An action camera of 156 g tilts on this mount and must stay where it is set at full throttle, when it weighs 12.5 N at 33.5 mm from the hinge. The mount stands on a flat plate. From the aircraft's centre, y towards the tail, M3 screws hold it at (±12, −70.5) and (±12, −28.5) mm. The hinge axis runs across at y = −46.5, 14 mm above the plate. The camera has two fingers, 3 mm thick, 15 mm across and 6.2 mm apart between centres, for an M5 bolt tightened to 0.5 N m over its nut's drag; its lock nut is 8 mm across flats, with a hexagon 4.7 mm high. Tilt must reach 40 degrees up. A notch in the plate, 9 mm wide at y = −60.5 and 17 mm at −74, must stay open for another camera's view. Yearly need: 4,000.

Friction on the fingers has to hold 0.3 N m, so the prongs must bend enough to grip. PA6 does that, and it moulds in one piece with a side core for the bolt hole and nut pocket.

Three prongs about 3 mm thick leave each finger 0.24 mm of play at the axis. The bolt pulls 500 N; even if half of it goes to close that play, the rest holds about 1 N m. The slots' lips stop the fingers at 45 degrees either way.

The tower is 16 mm wide and spreads to about 24 mm long where it meets the foot, to take the camera's pull. It is cored from below to keep walls even. The foot is 3.5 mm thick at the screws, arches up between them, and leaves the notch open.

Six crush ribs, 7.7 mm across, keep the nut in its 8.2 mm pocket when the bolt is out.

The model, in CadQuery:

```python
"""Camera mount. z = 0 lies on the top plate."""

import math
import cadquery as cq

PLATE = 2
ARM_T = 6
SKID_H, SHORT = 6.5, 20
Z_ARM = SKID_H
Z_MAIN = Z_ARM + ARM_T
Z_DECK = Z_MAIN + PLATE
Z_TOP = Z_DECK + SHORT
Z_ROOF = Z_TOP + PLATE
M3_MOULDED = 3.4
M5_HOLE = 5.3
DRAFT, CORE_R, ROOT_R = 1, 0.6, 0.4
NOSE_POST = (12, -70.5)
CAGE_POST = (12, -28.5)
LENS_NOTCH = [(4.5, -60.5, 4), (8, -65, 6), (8.6, -74, 3), (15.5, -74, 3), (14.8, -52, 60)]
BOLT_AF = 8
HINGE_Y = -46.5
HINGE_Z = 50.5
MOUNT_T, TOWER_W, TOWER_LEAN, TOWER_DRAFT = 3.5, 16, 22, 0.5
CROWN_ENDS, CROWN_H = (-67, -32), 1.7  # the foot arches up between its screws
RAIL_CORE, RAIL_CORE_DEEP = [(6.5, -58.5, 1), (10, -63, 1), (12.8, -63, 1), (13.5, -35, 1), (8.2, -35, 1), (8.2, -56.5, 2)], 1.8
FINGER_T, FINGER_R, FINGER_X, FINGER_ROOM, FINGER_PLAY, SLOT_LIP = 3, 7.5, 3.1, 8.2, 0.1, 3
MOUNT = LENS_NOTCH + [(16.2, -24.7, 3.5), (8.3, -24.7, 3.5), (6, -32, 3)]
NUT_AF = 8
NUT_H = 4.7
NUT_PLAY = 0.2
NUT_SEAT = 6.5
NUT_BOSS_D = 12.8
NUT_GRIP, RIB_R, RIB_L, RIB_LEAD = 7.7, 0.6, 3, 1.2  # crush ribs keep a nut of 7.8 to 8 when the bolt is out
TOWER_WALL, TOWER_CORE_H = 2, 6.5


def outline(corners, inset=0):
    """A flat wire through corners (x, y, radius), moved inward by inset."""
    if sum(a[0] * b[1] - a[1] * b[0] for a, b in zip(corners, corners[1:] + corners[:1])) < 0:
        corners = corners[::-1]
    points, radii = [], []
    for a, b, c in zip(corners[-1:] + corners[:-1], corners, corners[1:] + corners[:1]):
        corner = cq.Vector(b[0], b[1], 0)
        before = (corner - cq.Vector(a[0], a[1], 0)).normalized()
        after = (cq.Vector(c[0], c[1], 0) - corner).normalized()
        turn = before.cross(after).z
        points.append(corner + (after - before) * (inset / turn))
        radii.append(b[2] - math.copysign(inset, turn))
    face = cq.Face.makeFromWires(cq.Wire.makePolygon(points, close=True))
    for point, r in zip(points, radii):
        nearest = min(face.Vertices(), key=lambda v: (v.Center() - point).Length)
        face = face.fillet2D(r, [nearest])
    return face.outerWire()


def drafted(corners, height, edge=0):
    """A block on z = 0 that narrows toward height, where its edge may be rounded."""
    top = outline(corners, height * math.tan(math.radians(DRAFT))).translate(cq.Vector(0, 0, height))
    block = cq.Workplane(obj=cq.Solid.makeLoft([outline(corners), top], True))
    if edge:
        block = block.faces(">Z").edges().fillet(edge)
    return block


def flipped(corners):
    return [(-c[0], *c[1:]) for c in corners]


def about_y(half):
    """Corners or holes of both sides, from those at +x."""
    return half + flipped([c for c in half[::-1] if c[0]])


def over_corners(across_flats):
    """The diameter over the corners of a hexagon."""
    return across_flats / math.cos(math.radians(30))


NOSE_POSTS = about_y([NOSE_POST])
CAGE_POSTS = about_y([CAGE_POST])

axle = HINGE_Z - Z_ROOF
lean, slope = math.radians(TOWER_LEAN), math.tan(math.radians(TOWER_DRAFT))
across = cq.Plane.named("YZ", (-TOWER_W, HINGE_Y, 0))
along = cq.Plane.named("XZ", (0, HINGE_Y + TOWER_W, 0))


def gable(radius):
    apex = axle + radius / math.sin(lean)
    return [(-apex * math.tan(lean), 0), (apex * math.tan(lean), 0), (0, apex)]


def upright(middle, width, at, way):
    """A section that is width wide at height at, and widens upward (way 1) or downward (-1) by the draft."""
    low, high = width / 2 - way * slope * at, width / 2 + way * slope * (2 * axle - at)
    return [(middle - low, 0), (middle + low, 0), (middle + high, 2 * axle), (middle - high, 2 * axle)]


fingers = (
    cq.Workplane(along)
    .polyline(upright(-FINGER_X, FINGER_T + FINGER_PLAY, axle - FINGER_ROOM, 1)).close()
    .polyline(upright(FINGER_X, FINGER_T + FINGER_PLAY, axle - FINGER_ROOM, 1)).close()
    .extrude(2 * TOWER_W)
)
slots = (
    cq.Workplane(across).moveTo(0, axle).circle(FINGER_ROOM).extrude(2 * TOWER_W)
    .union(
        cq.Workplane(across)
        .moveTo(0, axle - SLOT_LIP + FINGER_R)
        .rect(4 * FINGER_R, 2 * FINGER_R)
        .extrude(2 * TOWER_W)
    )
    .intersect(fingers)
)
slots = slots.edges().filter(lambda e: e.Center().z < axle - SLOT_LIP - 1).fillet(ROOT_R)

core = (
    cq.Workplane(across).polyline(gable(FINGER_R - TOWER_WALL)).close().extrude(2 * TOWER_W)
    .intersect(cq.Workplane(across).rect(4 * FINGER_R, 2 * TOWER_CORE_H).extrude(2 * TOWER_W))
    .cut(cq.Workplane(across).moveTo(0, axle).circle(FINGER_ROOM + TOWER_WALL).extrude(2 * TOWER_W))
    .intersect(
        cq.Workplane(along)
        .polyline(upright(0, TOWER_W - 2 * TOWER_WALL, 0, -2)).close()
        .extrude(2 * TOWER_W)
    )
)
core = core.edges().filter(lambda e: e.Center().z > 0.1).fillet(CORE_R)

foot = (
    cq.Workplane("YZ", origin=(-2 * TOWER_W, 0, 0))
    .moveTo(-100, 0)
    .lineTo(100, 0)
    .lineTo(100, MOUNT_T)
    .lineTo(CROWN_ENDS[1], MOUNT_T)
    .threePointArc((sum(CROWN_ENDS) / 2, MOUNT_T + CROWN_H), (CROWN_ENDS[0], MOUNT_T))
    .lineTo(-100, MOUNT_T)
    .close()
    .extrude(4 * TOWER_W)
    .intersect(drafted(about_y(MOUNT), axle))
)
for rail in (RAIL_CORE, flipped(RAIL_CORE)):
    foot = foot.cut(drafted(rail, RAIL_CORE_DEEP, edge=CORE_R))

gable_points = gable(FINGER_R)
profile = cq.Sketch().polygon(gable_points + gable_points[:1]).vertices(">Y").fillet(FINGER_R).reset()
mount = (
    cq.Workplane(across).placeSketch(profile).extrude(2 * TOWER_W)
    .intersect(
        cq.Workplane(along)
        .polyline(upright(0, TOWER_W, axle - BOLT_AF / 2, -1)).close()
        .extrude(2 * TOWER_W)
    )
)
mount = mount.edges().filter(lambda e: abs(e.Center().x) > 1 and e.Center().z > 1).fillet(0.8)
mount = mount.union(foot)
crown = max(mount.faces("%CYLINDER").vals(), key=lambda f: f.Area())
mount = mount.newObject([e for w in crown.innerWires() for e in w.Edges()]).fillet(0.7)
mount = mount.cut(slots).cut(core)

seat = cq.Plane(origin=(-NUT_SEAT, HINGE_Y, axle), xDir=(0, 1, 0), normal=(-1, 0, 0))
boss = cq.Workplane(seat).circle(NUT_BOSS_D / 2).extrude(NUT_H, taper=DRAFT)
nut = (
    cq.Workplane(seat)
    .polygon(6, over_corners(NUT_AF + NUT_PLAY))
    .workplane(offset=NUT_H)
    .polygon(6, over_corners(NUT_AF + NUT_PLAY + 2 * slope * NUT_H))
    .loft(ruled=True)
)
bolt = cq.Workplane(across).moveTo(0, axle).circle(M5_HOLE / 2).extrude(2 * TOWER_W)
rib = (
    cq.Workplane("XZ")
    .polyline([(0, 0), (RIB_R, 0), (RIB_R, RIB_L), (RIB_R / 3, RIB_L + RIB_LEAD), (0, RIB_L + RIB_LEAD)])
    .close()
    .revolve(360, (0, 0, 0), (0, 1, 0))
    .val()
)
ribs = (
    cq.Workplane(seat)
    .polarArray(NUT_GRIP / 2 + RIB_R, 30, 360, 6)
    .eachpoint(lambda loc: rib.moved(loc), True)
)
screws = cq.Workplane("XY").pushPoints(NOSE_POSTS + CAGE_POSTS).circle(M3_MOULDED / 2).extrude(axle)

result = mount.union(boss).cut(nut).cut(bolt).union(ribs).cut(screws)
```
